Transport shocks of 15 g try to throw a row of eight battery cells, 25.6 kg, out of the front of its frame. This rail holds the row back. We need 4,000 a year.

Datum: the middle of the row, on the front faces of the steel flanges at its two ends.

- The flanges begin 249.9 to each side. They have M5 threads at ±255.9, 36.85 above and 35.15 below the middle.
- The cells' fronts lie 7 mm behind. Two foam strips, 490 x 12 and 10 mm thick when free, go between rail and cells.
- Each cell has a vent at mid-height, 16 wide and 28 high, at a pitch of 66.2. Gas must get out freely.
- A circuit board sits with its rear face 28 mm ahead of the datum. The rail carries it on M3 posts at 0, ±132.4 and ±248, on the middle line.

The rail is a beam between the end flanges, with vents along its middle. A hat section suits that: its brims press the foam onto the cells above and below the vents, and its crown gives height. It is laser cut and folded from 2 mm sheet, 84 wide over the brims, 52 over the crown and 22 high.

At 15 g the row pushes with 25.6 x 147 = 3.77 kN. Spread over 512 mm, that bends the rail with 3,770 x 0.512 / 8 = 241 N m. Through a vent slot the section modulus is about 917 mm³, so the stress is 263 MPa. S235 would yield; S355 holds.

The eight slots are 18 x 30, 1 mm larger than the vents all round. The brims lie on the flanges and squeeze the foam from 10 to 7 mm. Five 4.2 mm holes in the crown take pressed-in posts for the board. The rail is powder coated.

The model, in CadQuery:

```python
"""Hold-down rail.  Origin: the datum, on the underside of its brims, which lie on the end flanges.
X runs along the row, Y points up and Z to the front."""

import cadquery as cq

MEDIUM = 2
HARD_BEND = 1.5  # inside radius of S355, in thicknesses
CLEAR = {2.5: 2.7, 3: 3.4, 4: 4.5, 5: 5.5, 6: 6.6, 8: 9}  # clearance hole for each thread
CLINCH = {3: (4.2, 6.3, 1.5), 4: (5.4, 7.9, 2), 5: (6.4, 8.7, 2), 6: (8.7, 11, 4)}  # hole, body across, body high
CELL_T = 64
COLUMNS = 8
CELL_VENT = (28, 16)
SEPARATOR_T = 0.5
SWELL_SET = 1.7
SHIM_T = 1  # each row is gauged, and takes from none to six shims for cells 0.5 thick or thin
PITCH = CELL_T + SEPARATOR_T + SWELL_SET  # of the cells
ROW_L = COLUMNS * PITCH + SEPARATOR_T + SWELL_SET
BAY_L = ROW_L + 2 * SHIM_T
BAY_PLAY = 1.7
FRAME_RISE = BAY_PLAY / 2  # of the flanges' threads, and so of the rail's screws, over the cells' middle
PLATE_LINE = 11
RAIL_CROWN = 52
RAIL_W = 84
RAIL_H = 22
RAIL_SCREWS = (BAY_L - 2 * PLATE_LINE, 72)
VENT_WAY = (CELL_VENT[1] + 2, CELL_VENT[0] + 2)  # through rail and sense board
SENSE_XS = [-248, -2 * PITCH, 0, 2 * PITCH, 248]


def hat(width, crown, height, t):
    """The outline of a hat that stands on its brims, with sharp bends; crown and height are outside."""
    x, y = crown / 2 - t, height - t
    under = [(-width / 2, 0), (-x, 0), (-x, y), (x, y), (x, 0), (width / 2, 0)]
    over = [(width / 2, t), (x + t, t), (x + t, height), (-x - t, height), (-x - t, t), (-width / 2, t)]
    return under + over


bend = HARD_BEND * MEDIUM

rail = (
    cq.Workplane("YZ")
    .polyline(hat(RAIL_W, RAIL_CROWN, RAIL_H, MEDIUM))
    .close()
    .extrude(RAIL_SCREWS[0] / 2 + 8, both=True)
)

# insides of the four bends, then their outsides
rail = rail.edges("|X").edges("not(<Y or >Y)").edges("not(<Z or >Z)").fillet(bend)
rail = rail.edges("|X").edges("not(<Y or >Y)").edges("<Z or >Z").fillet(bend + MEDIUM)

rail = (
    rail.copyWorkplane(cq.Workplane("XY"))
    .rarray(PITCH, 1, COLUMNS, 1)
    .slot2D(VENT_WAY[1], VENT_WAY[0], 90)
    .cutThruAll()
    .copyWorkplane(cq.Workplane("XY"))
    .pushPoints([(x, 0) for x in SENSE_XS])
    .circle(CLINCH[3][0] / 2)
    .cutThruAll()
    .copyWorkplane(cq.Workplane("XY", origin=(0, FRAME_RISE, 0)))
    .rect(*RAIL_SCREWS, forConstruction=True)
    .vertices()
    .circle(CLEAR[5] / 2)
    .cutThruAll()
)

result = rail
```
